The handle of a haptic arm has push buttons under its lid. This is the outer one, used left and right, 80 a year.

Datum: the top of the tactile switch, z = 0, at the centre of the button. The switch clicks at 3.5 N after 0.25 mm. The lid has an opening of 20.6 x 6.6 mm with 1.8 mm corners, centred over the switch. Its outer surface is curved, and lies about 7.1 mm up at the middle of the opening and 6.2 mm at its ends. Just beyond the two short ends of the opening, the lid's underside is 3.1 mm up at one end and 3.0 mm at the other. The next button is 10.5 mm away on centres.

Fingers press anywhere along the length, often without looking, and every press must click. The button must not fall out or rattle much, and it is dropped in before the lid goes on.

A long button on a single switch has to work when pressed at its end. It rests on the switch, and a small lug at each end reaches 1.7 mm under the lid. Pressed at one end, the key turns about the other lug. The click then takes about 3.5 x 11/21 = 1.8 N at the fingertip.

The lugs' tops belong 0.2 mm under the lid at each end, which is nominally 2.9 and 2.8 mm up. That small gap keeps the lost motion low, but lugs sintered to that height would not surely let the key rest freely. Sintered parts come within about 0.3 mm, so key and lid together can be 0.6 mm out, and beyond 0.2 + 0.25 = 0.45 mm the lid holds the switch down. The other way the gap would grow to 0.2 + 0.6 = 0.8 mm, and with it the rattle and the lost motion, and no file mends that. So the lugs are made 0.6 mm higher, 3.5 and 3.4 mm up. Each key is then tried under its lid, and its lugs filed, by up to 1.2 mm, until it rests free with 0.2 mm of play. The same lugs keep it from falling out.

The body is 20 x 6 mm with 1.5 mm corners, 0.3 mm clear all round. It is 7.4 mm high, so it stands 0.3 mm over the lid at its middle and 1.2 mm at its ends, where a finger finds it, and its top edge is rounded to 1 mm. Eighty a year is too few for a mould, so it is laser-sintered in PA12 and lacquered.

CAD program (build123d, mm):

```python
"""Side key."""

from functools import cache
from build123d import *

BOARD_T = 1.6
KEY_SIZE = (20, 6)
KEY_BOARD = -13.5
KEY_LUGS = {0: (-3, -2.5), 1.5: (-4, -4.1)}  # by how much lower a key stands than the middle one: the nominal tops of its filed lugs, 0.2 under the lid, from a zero 6.9 over the switch
LUG_STOCK = 0.6  # the lugs are made this much higher, and filed until the key rests free under its own lid
UP = (Align.CENTER, Align.CENTER, Align.MIN)


@cache
def make_grip_key(lower):
    """It rests on its switch. Pressed at one end, it turns about the lug at the other, which lies close under the lid.
    The switch's top, the brief's z = 0, is at z = low here: -5.4 for the side key."""
    long, wide = KEY_SIZE
    low = KEY_BOARD + BOARD_T + 5 + lower
    with BuildPart() as key:
        with BuildSketch(Plane.XY.offset(low)):
            RectangleRounded(long, wide, 1.5)
        extrude(amount=2 - low)
        fillet(key.faces().sort_by(Axis.Z)[-1].edges(), 1)
        for end, top in zip((-1, 1), KEY_LUGS[lower]):
            with Locations((end * long / 2, 0, low)):
                Box(4, 3, top + LUG_STOCK + lower - low, align=UP)
    return key.part


result = make_grip_key(1.5)
```
